Inside a robot's wrist, this part takes the drive from a mitre gear, through a side plate, to a belt pulley. Distances are along its axis from the point where the two gears' axes cross.

| Neighbour | From | To |
|---|---|---|
| Mitre gear, bore 15, keyway 5 | 20.5 | 33.1 |
| Spacer ring | 33.1 | 34.6 |
| Double-row bearing, bore 15, fixed in the plate | 34.6 | 50.5 |
| Spacer ring | 50.5 | 52 |
| Pulley, bore 15, keyway 5, outer seat at | 52 | 69 |

- All of these must be held endwise as one stack, and come apart again for service.
- Another gear turns round the crossing point and sweeps out to 16.1 mm.
- A cover's inside stands at 75 mm.
- About 1 Nm at 3,000 rpm, both ways.
- Gear grease at one end, belt dust at the other. 150 a year.

Torque hardly matters. 1 Nm on the 12 mm left under a key seat gives about 3 MPa. The 15 mm diameter comes from the bearing, and the real task is to clamp five pieces between 16.1 and 75 mm.

A head at the gear end does half of it: 19 mm across and 3 mm thick, from 17.5 to 20.5 mm, it clears the neighbouring gear by 1.4 mm. At the other end the shaft stops at 68.5 mm, half a millimetre short of the pulley's seat. A washer and an M5 screw in the end therefore press on the pulley and not on the shaft, and clamp the whole stack against the head. A low screw head keeps this clear of the cover.

The part is turned from C45 bar, which holds keys better than mild steel, and blackened. Two seats for 5 mm keys, 14 mm long and 3 mm deep, drive gear and pulley. Beyond 52 mm the diameter drops to 14.97 mm, so the pulley slides on by hand.

The model, in CadQuery:

```python
"""Bend shaft."""

from math import radians, tan
import cadquery as cq

SLIP = 0.03
CHEEK_OUT = 52
BORE, WEB, BACK, KEY = 15, 20.5, 33.1, 5  # of the mitre gears
CROSS_END = 69
END_THREAD = 10
SIZE, PITCH = 5, 0.8
KEYWAY = 3  # DIN 6885: depth in the shaft
BEND_KEYS = ((5, 14, BACK - 7.1), (5, 14, (CHEEK_OUT + CROSS_END) / 2))

# Z runs out from the mitre gears' apex; the head and an end screw clamp all that sits on it.
head = (BORE + KEY - 1) / 2
seat = BORE / 2
journal = (BORE - SLIP) / 2
start, end = WEB - 3, CROSS_END - 0.5
edge = 0.3
step_edge = 0.4 * (seat - journal)

result = (
    cq.Workplane("XZ")
    .polyline([
        (0, start),
        (head - edge, start),
        (head, start + edge),
        (head, WEB - edge),
        (head - edge, WEB),
        (seat, WEB),
        (seat, CHEEK_OUT - step_edge),
        (seat - step_edge, CHEEK_OUT),
        (journal, CHEEK_OUT),
        (journal, end - edge),
        (journal - edge, end),
        (0, end),
    ])
    .close()
    .revolve(360, (0, 0), (0, 1))
)

# Key seats, open toward +X
for key, length, at in BEND_KEYS:
    key_seat = (
        cq.Workplane(cq.Plane(origin=(seat - KEYWAY, 0, at), xDir=(0, 0, 1), normal=(1, 0, 0)))
        .slot2D(length, key)
        .extrude(2 * key)
    )
    result = result.cut(key_seat)

# Blind thread, with the core hole running on below it.
core, depth = (SIZE - PITCH) / 2, END_THREAD + 2.5 * PITCH
thread = (
    cq.Workplane("XZ", origin=(0, 0, end))
    .polyline([
        (0, 0),
        (SIZE / 2, 0),
        (SIZE / 2, -END_THREAD),
        (core, -END_THREAD),
        (core, -depth),
        (0, -depth - core * tan(radians(20))),
    ])
    .close()
    .revolve(360, (0, 0), (0, 1))
)
result = result.cut(thread)
```
